This shaft carries a robot's arm outward from the shoulder actuator to the first bracket of the arm.

Distances are from the actuator's output face:
- The output has six M3 threads, 6.5 mm deep, on a 27 mm circle. A 3 mm pin hole lies on that circle, midway between two of them.
- A 35 mm bore bearing sits from 9 to 14 mm and must be located endwise.
- A fixed plate with a 41 mm hole stands from 14 to 19 mm.
- The bracket's foot begins at 59 mm. It is 7 mm thick, with a 16 mm pilot bore, five holes for M3 screws on a 27 mm circle, and a 3 mm pin hole in the sixth place, in line with the output's pin.
- The drive's peak torque is 27 N m, and the arm's moment 11 N m.
- Indoor use. The cart needs two, and one cart is built a year.

Both ends must run true to one axis, so the hub is turned from aluminium 6061-T6 bar. The holes in its ends are then drilled and reamed on a machining centre.

The journal is 34.96 mm for the bearing, and a step to 38 mm at 14 mm sets the bearing's place. That still leaves 1.5 mm all round in the plate's hole. The step stops the bearing only outward, and the journal is 0.04 mm loose in it, so retaining compound holds the inner ring in place. A 2.5 mm spigot centres the bracket.

Screws the full length of the hub would be about 64 mm long, well past the usual M3 lengths, and would hold the bracket off the end face. Their heads sink 39 mm into 6 mm counterbores instead, so 25 mm screws clamp only 20 mm. The bracket's five M3 threads lie between those counterbores, with 2.5 mm of metal left.

One pin at each end fixes the angle. If friction gave nothing, it would take 27,000 / 13.5 = 2,000 N, or 2,000 / (3 x 7) = 95 MPa on its 7 mm hole, about a third of yield. A 10 mm bore takes out idle metal.

CAD program (build123d, mm):

```python
"""Hub."""

import math
from build123d import *

OUTPUT_PCD = 27
PILOT_D = 16
DOWEL_D = 3
DOWEL_DRILL = 2.8
DOWEL_FIT = 0.02
HUB_BEARING = (35, 44, 5)
HOUSING_L = 15
HUB_D, HUB_L, HUB_BORE, HUB_GRIP, HUB_THREAD, COUNTERBORE_D, SPIGOT_L = 38, 59, 10, 20, 7, 6, 2.5
HUBS = {"Hub": (HUB_L, HUB_GRIP), "Neck hub": (82, 25), "Arm hub": (44, HUB_GRIP)}  # length, and what its screws pass through
BONE_T = 7
CLEAR = {2: 2.4, 2.5: 2.9, 3: 3.4, 4: 4.5, 5: 5.5, 6: 6.6}
TAP_DRILL = {3: 2.5, 4: 3.3, 5: 4.2, 6: 5}
FIT = 0.04


def sin(degrees):
    return math.sin(math.radians(degrees))


def cos(degrees):
    return math.cos(math.radians(degrees))


def pitch_circle(diameter, count, start=0, z=0):
    return [Pos(diameter / 2 * cos(start + 360 * k / count), diameter / 2 * sin(start + 360 * k / count), z) for k in range(count)]


def rod(d, z0, z1, x=0, y=0):
    return Solid.make_cylinder(d / 2, abs(z1 - z0), Plane((x, y, min(z0, z1))))


def outline(points):
    return Face(Wire.make_polygon([Vector(*p) for p in points]))


def turned(profile):
    """A solid of revolution about z, from its (radius, z) corners."""
    return Solid.revolve(outline([(r, 0, z) for r, z in profile]), 360, Axis.Z)


def drill(places, d, depth, start=0, head=0, within=Location()):
    """Drills under each place, from start to depth below it, ending in the drill's point; head countersinks. within: where the piece lies among the places."""
    mouth = [(head / 2, -start), (d / 2, -start - (head - d) / 2)] if head else [(d / 2, -start)]
    tool = turned([(0, -start), *mouth, (d / 2, -depth), (0, -depth - 0.3 * d)])
    with Locations(*[within.inverse() * p for p in places]):
        add(tool, mode=Mode.SUBTRACT)


OUTPUT_HOLES = pitch_circle(OUTPUT_PCD, 6)
CLOCKING_PIN, HUB_END_HOLES = Rot(0, 0, 30) * Pos(OUTPUT_PCD / 2, 0), pitch_circle(OUTPUT_PCD, 6, 30)[1:]


def lifted(places, z):
    return [p * Pos(0, 0, z) for p in places]


def ream(places, depth, tight, blind=False, within=Location()):
    """Holes for dowels: tight where the dowel is pressed in, easy where it slides."""
    d = DOWEL_D - DOWEL_FIT if tight else DOWEL_D + DOWEL_FIT
    drill(places, DOWEL_DRILL if blind else d, depth + 1.5 * blind + 0.5, within=within)
    if blind:
        add([rod(d, -depth, 0).moved(within.inverse() * p) for p in places], mode=Mode.SUBTRACT)


def hub_profile(length):
    """Screwed to the actuator's output, it runs in the 6707 bearing and carries the arm's first bracket on its spigot."""
    journal, outer, pilot_r, shoulder, end = (HUB_BEARING[0] - FIT) / 2, HUB_D / 2, (PILOT_D - FIT) / 2, HOUSING_L - 1, length + SPIGOT_L
    return [(journal - 0.5, 0), (journal, 0.5), (journal, shoulder), (outer, shoulder), (outer, length - 0.5), (outer - 0.5, length), (pilot_r, length), (pilot_r, end - 0.5), (pilot_r - 0.5, end), (HUB_BORE / 2, end), (HUB_BORE / 2, 0)]


def hub_dowels(length):
    return [CLOCKING_PIN * Rot(180, 0, 0), CLOCKING_PIN * Pos(0, 0, length)]


def turned_hub(length, grip):
    with BuildPart() as part:
        add(turned(hub_profile(length)))
        with Locations(*lifted(OUTPUT_HOLES, length)):
            CounterBoreHole(CLEAR[3] / 2, COUNTERBORE_D / 2, length - grip)
        drill(lifted(HUB_END_HOLES, length), TAP_DRILL[3], HUB_THREAD + 3)
        add([rod(3, length - HUB_THREAD, length).moved(p) for p in HUB_END_HOLES], mode=Mode.SUBTRACT)  # M3
        ream(hub_dowels(length), BONE_T, tight=True, blind=True)
    return part.part


result = turned_hub(*HUBS['Hub'])
```
